This spring is the lower of two similar ones that carry the front of a prosthetic foot and return energy at push-off. Datum: x = 0 on the leg's axis, toe negative; z = 0 at the floor.

- Rear end: clamped, upper face on a plane rising rearward at 45° through x = 4.1, z = 68.9. Measured up that slope from this point, support runs from −15 to 33 mm.
- Through the clamp: M6 bolts at 0 (±11.5 mm across) and at 25 (centre); 4 mm dowels at 12 (±11.5 mm), which must align the spring.
- Toe end: a 41 mm wide polyurethane spacer, bonded to this spring and to the upper one, lies on top, ending half-round at x = −151. Its underside is at z = 6.5 at x = −128 and curves up with 193.5 mm radius.
- 4.8 mm pegs enter 0.8 mm from above and below at x = −138, ±9 mm.
- The sole's top is at z = 2 at x = −128; leave at least 1.5 mm for a pad.
- Load on this spring, half of the foot's: 675 N up at x = −128 each step; 1,880 N once.
- Outdoors, wet, −10 to 60 °C. 3,000 a year.

The load bends the leaf most where it leaves the clamp: 675 N × 123 mm = 83 N m. Carbon-epoxy laminate stores much energy for its mass, so I use it 41 mm wide, matching the spacer. At 4.8 mm thick the section is 41 × 4.8² / 6 = 157 mm³ and the stress about 530 MPa. The single 1,880 N load would give about 1,470 MPa if the leaf bent alone. Such a laminate breaks in bending at roughly 1,500 MPa, so that leaves practically no margin, and the upper spring already carries its own half. The leaf relies on the bonded toe, which makes one spring pull while the other pushes and so takes some of the bending off both. How much is not known: the bonded pair must be tested at both springs' load together, 2 × 1,880 = 3,760 N, before anyone walks on it.

Thickness falls with the moment, to 4.2 mm at x = −40, 3 mm at x = −100 and 2.5 mm under the ball. That leaves 2 mm for the pad. One arc joins the toe's curve to the 45° straight.

Dry plies are injected with epoxy in a closed mould, which sets both faces; the edges are then trimmed. Drilled holes are 6.6 mm for bolts, 4.1 mm for dowels so that they locate, and 5 mm for pegs. Both ends are half-round.

CAD program (build123d, mm):

```python
"""Lower forefoot leaf."""

from math import asin, cos, degrees, radians, sin
from build123d import *

SEAT_Z, SEAT_ANGLE = 73, 45
LEAF_W = 41
FORE_T, HEEL_T, CLAMP_GAP = 4.8, 3.6, 1
STACK_END = 33
FRONT_BOLTS, REAR_BOLT, DOWELS_AT, ROW_Y = 0, 25, 12, 11.5
BOLT_HOLE = 6.6
DOWEL_HOLE = 4.1
TIP_T = 2.5
TIP_GAP = 1
TOE_X, BALL_X, SOLE_R, TOE_PAD_T = -151, -128, 200, 2
TOE_ANGLE = 8
FORE_TAPER = 3.5
TOE_PEG_X = -138
PEG_Y = 9
PEG_HOLE = 5
BASE_T = 2
RUN_OUT = 2  # how far a spring's side view runs past its rounded end
SEAT = Plane(origin=(0, 0, SEAT_Z), x_dir=(cos(radians(SEAT_ANGLE)), 0, sin(radians(SEAT_ANGLE))), z_dir=(-sin(radians(SEAT_ANGLE)), 0, cos(radians(SEAT_ANGLE))))
LAYERS = [FORE_T, CLAMP_GAP, FORE_T, HEEL_T, CLAMP_GAP, HEEL_T]
DEPTHS = [sum(LAYERS[:k]) for k in range(len(LAYERS) + 1)]
STACK_T = DEPTHS[-1]
TIPS = [0, TIP_T, TIP_T + TIP_GAP, 2 * TIP_T + TIP_GAP]
TOE_Z = BASE_T + TOE_PAD_T
BOLTS = [(FRONT_BOLTS, -ROW_Y), (FRONT_BOLTS, ROW_Y), (REAR_BOLT, 0)]
DOWELS = [(DOWELS_AT, -ROW_Y), (DOWELS_AT, ROW_Y)]


def down(angle):
    """From an arc's centre to its rim in the side view: straight down at 0, toward the heel as the angle grows."""
    return Vector(sin(radians(angle)), -cos(radians(angle)))


def on_seat(along, depth):
    point = SEAT.from_local_coords((along, 0, -depth))
    return Vector(point.X, point.Z)


def on_sole(height, angle):
    return Vector(BALL_X, SOLE_R) + down(angle) * (SOLE_R - height)


def sole_angle(x, height=0):
    return degrees(asin((x - BALL_X) / (SOLE_R - height)))


def toe_curve(height, end_angle, tip=TOE_X):
    """The rocker under the toes, a height above the sole."""
    start = on_sole(height, sole_angle(tip - RUN_OUT))
    return [Edge.make_three_point_arc(start, on_sole(height, 0), on_sole(height, end_angle))]


def sweep_to_clamp(start, angle, end_angle, depth):
    """The arc that leaves start and runs tangent into the clamp at a depth, and the straight through the clamp."""
    normal = down(SEAT_ANGLE)
    radius = (on_seat(0, depth) - start).dot(normal) / (down(end_angle) - down(angle)).dot(normal)
    centre = start - down(angle) * radius
    middle, end = (centre + down(a) * radius for a in ((angle + end_angle) / 2, end_angle))
    return [Edge.make_three_point_arc(start, middle, end), Edge.make_line(end, on_seat(STACK_END + RUN_OUT, depth))]


def fore_face(k):
    """Face k of the forefoot pair, counted from the top."""
    sooner = FORE_TAPER * (1, 0, 0, -1)[k]
    tip = [Pos(-sooner, 0) * edge for edge in toe_curve(TOE_Z + TIPS[3 - k], TOE_ANGLE, TOE_X + sooner)]
    return tip + sweep_to_clamp(tip[-1] @ 1, TOE_ANGLE, SEAT_ANGLE, DEPTHS[k])


def side_view(one, other):
    """The band between two faces."""
    with BuildSketch(Plane.XZ) as band:
        with BuildLine():
            add([*one, *other])
            Line(one[0] @ 0, other[0] @ 0)
            Line(one[-1] @ 1, other[-1] @ 1)
        make_face()
    return band.sketch


def end_trim(plane, tip, way, width=LEAF_W):
    """What is taken off to leave a half-round end at x = tip; way points out of the strip."""
    with BuildSketch(plane) as trim:
        with Locations((tip, 0)):
            Rectangle(width, 2 * width)
        with Locations((tip - way * width / 2, 0)):
            Circle(width / 2, mode=Mode.SUBTRACT)
    return trim.sketch


def clamp_holes(plane, dowel_hole):
    with BuildSketch(plane) as holes:
        with Locations(BOLTS):
            Circle(BOLT_HOLE / 2)
        with Locations(DOWELS):
            Circle(dowel_hole / 2)
    return holes.sketch


def peg_pair(x):
    return [(x, -PEG_Y), (x, PEG_Y)]


def peg_holes(places):
    with BuildSketch() as holes:
        with Locations(places):
            Circle(PEG_HOLE / 2)
    return holes.sketch


stock = 0
one = fore_face(2)
other = fore_face(3)
tip = TOE_X
way = -1
stock = stock
pegs = peg_pair(TOE_PEG_X)

with BuildPart() as part:
    extrude(side_view(one, other), amount=LEAF_W / 2 + stock, both=True)
    extrude(end_trim(Plane.XY, tip, way), amount=LEAF_W / 2, mode=Mode.SUBTRACT)
    extrude(end_trim(SEAT, STACK_END, 1), amount=STACK_T + RUN_OUT, both=True, mode=Mode.SUBTRACT)
    if not stock:
        extrude(clamp_holes(SEAT, DOWEL_HOLE), amount=STACK_T + RUN_OUT, both=True, mode=Mode.SUBTRACT)
        if pegs:
            extrude(peg_holes(pegs), amount=LEAF_W / 2, mode=Mode.SUBTRACT)

result = part.part
```
